Links are exchanged often on this research arm, and this flange is what they bolt to at the elbow. With the link's mounting face as zero, the gear's 69.96 mm output ring ends 7 mm behind it and takes eight M3 screws on a 61.5 mm circle, the gear's fixed cup, 51 mm across, ends there too, as do the rotor's cam and shaft inside it, and a fixed bore of 76 mm surrounds the flange. The link has a hub of 64 mm diameter, a 30 mm pilot hole 2.5 mm deep, six M4 screws on a 42 mm circle and a 4 mm dowel 21 mm from the axis, midway between two of them; a 20.96 mm cable tube is bonded in the middle from behind. It must carry 82 N m of drive torque or 157 N m of sideways bending; two a year.

Sideways bending loads the screws most: 4 × 157/(6 × 0.042) = 2.5 kN on the worst M4. Only 6 mm of thread fits, and the links come off often, so I make the flange of 42CrMo4, whose threads wear far less than aluminium's.

It is turned, as every fit is round. The rim is 74 mm, which leaves 1 mm all round, and reaches 2 mm over the gear ring to centre it. A recess 53 mm wide and 1 mm deep clears the cup, the cam and the shaft. In front, a 29.96 mm pilot stands 2 mm high for the link.

The M3 heads lie under the link's hub, so they sink 3.4 mm. The dowel hole is reamed 0.02 mm tight, so the pin stays here when a link comes off. The tube's 21 mm seat ends at a 19 mm step that sets its depth. Blackening protects the steel only while it is kept oiled.

The part in CadQuery (millimetres):

```python
"""Elbow output flange. The link's mounting face, the brief's zero, lies at z = 14 and looks toward +z."""

import cadquery as cq

SLIP = 0.04
EDGE = 0.5
TIGHT = -0.02
CLEAR = {2.5: 2.9, 3: 3.4, 4: 4.5, 5: 5.5, 6: 6.6, 8: 9}
COUNTERBORE = {2.5: 5, 3: 6.5, 4: 8, 6: 11}
DOWEL_D = 4
SPLINE_SCREWS = 8
LINK_SCREWS = 6
WAY_SEAT_D = 21
FLANGE_BORE = 19
PILOT_D = 30
PILOT_H = 2

bolt = 3
pitch_d = 51  # strain wave set
spline_d = 70
spline_z = 7
spline_pcd = 61.5
flange_d = 74  # output flange
flange_z = 14
link_screw = 4
link_pcd = 42

rim_z = spline_z - 2
room_d = pitch_d + 2
room_z = spline_z + 1
pilot_z = flange_z + PILOT_H
pilot_r = (PILOT_D - SLIP) / 2
thick = flange_z - spline_z

# (radius, z) corners of the turned profile
flange_profile = [
    (FLANGE_BORE / 2, pilot_z - EDGE),
    (FLANGE_BORE / 2 + EDGE, pilot_z),
    (pilot_r - EDGE, pilot_z),
    (pilot_r, pilot_z - EDGE),
    (pilot_r, flange_z),
    (flange_d / 2 - EDGE, flange_z),
    (flange_d / 2, flange_z - EDGE),
    (flange_d / 2, rim_z + 0.3),
    (flange_d / 2 - 0.3, rim_z),
    (spline_d / 2 + EDGE, rim_z),
    (spline_d / 2, rim_z + EDGE),
    (spline_d / 2, spline_z),
    (room_d / 2, spline_z),
    (room_d / 2, room_z),
    (WAY_SEAT_D / 2 + 0.3, room_z),
    (WAY_SEAT_D / 2, room_z + 0.3),
    (WAY_SEAT_D / 2, flange_z),
    (FLANGE_BORE / 2, flange_z),
]

face = cq.Workplane("XY", origin=(0, 0, flange_z))

result = (
    cq.Workplane("XZ")
    .polyline(flange_profile)
    .close()
    .revolve(360, (0, 0, 0), (0, 1, 0))
    # spline screws
    .copyWorkplane(face)
    .polarArray(spline_pcd / 2, 22.5, 360, SPLINE_SCREWS)
    .cboreHole(CLEAR[bolt], COUNTERBORE[bolt], bolt + 0.4, thick)
    # link screws
    .copyWorkplane(face)
    .polarArray(link_pcd / 2, 30, 360, LINK_SCREWS)
    .hole(link_screw, thick - 1)
    # clocking dowel
    .copyWorkplane(face)
    .pushPoints([(-link_pcd / 2, 0)])
    .hole(DOWEL_D + TIGHT, thick - 1)
)
```
